- It holds a small solenoid beside the arm's link, so that the solenoid's pin meets a release lever.
- Axes: X along the link, from the two fixing threads; Y across and Z up, from the link's axis.
- Link: a neck 32 mm square. Its underside, Z = -16, has M3 threads at Y = ±13. A wider head begins at X = 7.5.
- Solenoid: 30 x 16 x 14 mm and 32 g, its length along X, its middle at X = 10.5 and Z = 4.1.
- Its mounting face looks away from the link at Y = 35.9, with M3 threads at X = 3 and X = 18.
- The fitter must be able to set it along X by 0.5 mm either way.
- Load: 8 N along X each time it pulls, up to 60 times a day.
- 150 a year. Indoors, in view, wiped with detergent.

Fixing face and mounting face stand at right angles, so one bend does it: a leg under the neck, and a leg up behind the solenoid. I cut it from 2 mm 304 sheet by laser and bend it once, with a 2 mm inner radius. It needs no paint.

The strap is 17 mm wide and ends 0.5 mm short of the link's head. The solenoid's middle lies beyond that line. The upright leg therefore carries a tongue, 16 mm high, that runs on to X = 23.5 behind the solenoid and reaches both its screws.

The solenoid's holes are slots, 5 mm long and 3.4 wide, which gives an M3 screw 1 mm of setting either way. The fitter slides the solenoid until its pin touches the lever, and then tightens. The holes under the neck are plain 3.4 mm clearance holes, since the slots take up their play.

The model, in build123d:

```python
"""Solenoid strap. Y and Z run from the link's axis, as in the brief, but the fixing threads stand at X = -75.5 here: add 75.5 to get the brief's X."""

import math
from typing import NamedTuple
from build123d import *

WAYS = {"+X": (1, 0, 0), "-X": (-1, 0, 0), "+Y": (0, 1, 0), "-Y": (0, -1, 0), "+Z": (0, 0, 1), "-Z": (0, 0, -1)}
PITCH = {3: 0.5, 4: 0.7, 5: 0.8, 6: 1, 8: 1.25, 12: 1.75}
CLEAR = {3: 3.4, 4: 4.5, 5: 5.5, 6: 6.6}
REAM_STOCK, REAM_ROOM = 0.2, 1  # a reamer's pilot is so much smaller and deeper
POINT, JIG_POINT, DRILL_STEP = 140, 118, 0.05


class Holes(NamedTuple):
    """Holes of one size that open on one side of a piece."""

    kind: str  # drilled, tapped, reamed, bored (flat bottom) or sunk (only a mouth)
    d: float
    depth: float
    side: str
    places: list
    through: bool = False
    head: tuple = ()  # counterbore: diameter, depth
    lead: float = 0
    core: float = 0  # depth of the tap drill, where it isn't two pitches below the thread

    @property
    def pilot(self):
        """Diameter and depth of the drill that goes first."""
        if self.kind == "tapped":
            return round(self.d - PITCH[self.d], 2), self.depth if self.through else self.core or self.depth + 2 * PITCH[self.d]
        if self.kind == "reamed":
            return round(round((self.d - REAM_STOCK) / DRILL_STEP) * DRILL_STEP, 2), self.depth + (0 if self.through else REAM_ROOM)
        return self.d, self.depth


def facing(point, side):
    return Plane(origin=point, z_dir=WAYS.get(side, side)).location


def hole_shape(holes, point=POINT):
    mouth = (holes.head[0] if holes.head else holes.d) / 2
    outline = [(0, 0), (mouth + holes.lead, 0), (mouth, -holes.lead)]
    if holes.head:
        outline += [(mouth, -holes.head[1]), (holes.d / 2, -holes.head[1])]
    depth = holes.lead if holes.kind == "sunk" else holes.depth
    if holes.kind == "reamed" and point == JIG_POINT:  # in a jig the reamer goes as deep as the drill
        depth = holes.pilot[1]
    outline.append((holes.d / 2, -depth))
    if holes.through or holes.kind in ("bored", "sunk"):
        outline.append((0, -depth))
    else:
        d, deep = holes.pilot
        outline += [(d / 2, -depth), (d / 2, -deep), (0, -deep - d / 2 / math.tan(math.radians(point / 2)))]
    with BuildPart() as shape:
        with BuildSketch(Plane.XZ):
            Polygon(*dict.fromkeys(outline), align=None)
        revolve(axis=Axis.Z)
    return shape.part


def drill(*groups, point=POINT):
    """Cuts groups of holes into the part that is being built."""
    for holes in groups:
        shape = hole_shape(holes, point)
        add([facing(place, holes.side) * shape for place in holes.places], mode=Mode.SUBTRACT)


def level(points, z):
    return [(x, y, z) for x, y in points]


def bent_section(corners, t, r):
    """The section of a sheet of thickness t along its middle line, with bends of inner radius r."""
    with BuildSketch() as section:
        with BuildLine():
            FilletPolyline(*corners, radius=r + t / 2)
        trace(line_width=t)
    return section.sketch


SPLIT = 3
END_PLAY = 0.1
LEVER_T = 2
LEVER_LOW = SPLIT + END_PLAY
NECK = 16
STRAP_T, STRAP_W, STRAP_X, STRAP_SCREW_Y, STRAP_TONGUE = 2, 17, -77, 13, -52
STRAP_SCREW_X = -75.5
STRAP_SLOT = 5  # the solenoid is set along these slots until its pin touches the lever
COIL_X, COIL_Y, COIL_Z = -65, 28, LEVER_LOW + LEVER_T / 2  # the solenoid's middle
COIL_W = 16
COIL_AXIS = 7.9
COIL_HOLES = 15
COIL_BASE = COIL_Y + COIL_AXIS
STRAP_SCREWS = [(STRAP_SCREW_X, y) for y in (-STRAP_SCREW_Y, STRAP_SCREW_Y)]
STRAP_TOP = COIL_Z + COIL_W / 2
COIL_SCREWS = [(COIL_X + way * COIL_HOLES / 2, COIL_BASE + STRAP_T, COIL_Z) for way in (-1, 1)]

low, out = -NECK - STRAP_T / 2, COIL_BASE + STRAP_T / 2
with BuildPart() as strap:
    with BuildSketch(Plane.YZ.offset(STRAP_X)):
        add(bent_section([(-NECK - 1, low), (out, low), (out, STRAP_TOP)], STRAP_T, STRAP_T))
    extrude(amount=STRAP_W / 2, both=True)
    with Locations((STRAP_X, COIL_BASE, COIL_Z)):  # the tongue behind the solenoid
        Box(STRAP_TONGUE - STRAP_X, STRAP_T, COIL_W, align=(Align.MIN, Align.MIN, Align.CENTER))
    drill(Holes("drilled", CLEAR[3], STRAP_T, "+Z", level(STRAP_SCREWS, -NECK), through=True))
    with BuildSketch(Plane.XZ.offset(-COIL_BASE)):
        with Locations(*[(x, z) for x, _, z in COIL_SCREWS]):
            SlotOverall(STRAP_SLOT, CLEAR[3])
    extrude(amount=-STRAP_T, mode=Mode.SUBTRACT)

result = strap.part
```
